A heavy chamber door hangs on two hinge hubs, one above the other, that turn on a fixed upright column. I want a piece that joins the hubs into one stiff unit and covers what lies between them.

- The hubs' facing ends are 348 mm apart. Each is a round collar, 83 mm outside and 62 mm inside, on the hinge's axis. Both are stainless 304.
- A fixed spacer tube 48.3 mm across runs up the middle. Nothing that turns may touch it.
- Door and load weigh about 400 kg, centred 0.7 m from the axis, so they ask 2.75 kN m of the hinge. Two arms and their uprights share this, but I want the piece to bear it alone.

It stands in a clean workshop and is in plain view. Ten a year.

A length of round tube, bevelled at both ends for its welds, answers all of this: 304, sawn to 348 mm, welded to both collars and passivated with them.

I take 76 mm outside and 66 mm inside. On the 83 mm collar that leaves a step of 3.5 mm all round for a fillet weld, and the tube's whole wall still stands over the collar, whose bore is 62 mm. Inside, it clears the fixed spacer by almost 9 mm, so some distortion from welding does no harm.

The 5 mm wall comes from the load. The section modulus is 18 600 mm³, so 2.75 kN m bends the tube with 148 MPa even if the arms and uprights gave no help. 304 yields at about 205 MPa.

A fillet weld alone wouldn't bear that load: at 3.5 mm it has a throat of only 2.5 mm, and 2.75 kN m loads it with about 245 MPa. So both ends have an outside bevel of 45°, 4 mm deep, which leaves a land of 1 mm at the bore to stand on the collar. They are TIG welded to the collars with full penetration, the first run melting through the land with argon inside the tube, and the fillet goes on top. The welds are then as strong as the tube, at 148 MPa.

Apart from these bevels it needs no machining, since the bearings sit in the hubs and not in the tube.

The part in FreeCAD (millimetres):

```python
"""Hinge sleeve."""

import FreeCAD as App
import Part
from FreeCAD import Vector

ARM_Z, ARM_H = 250, 100  # the door's arms: from the door's middle up or down to each arm's middle, and an arm's height
COLUMN_D = 76
HUB_COLLAR = 26
ARM_GAP = 2 * ARM_Z - ARM_H

outside = COLUMN_D
bore = COLUMN_D - 10
length = ARM_GAP - 2 * HUB_COLLAR
land = 1  # what the bevels leave of the wall at each end
bevel = (outside - bore) / 2 - land  # at 45 degrees, for welds with full penetration

tube = Part.makeCylinder(outside / 2, length)
rims = [edge for edge in tube.Edges if isinstance(edge.Curve, Part.Circle)]
part = tube.makeChamfer(bevel, rims).cut(Part.makeCylinder(bore / 2, length))

result = part
Part.show(result)
```
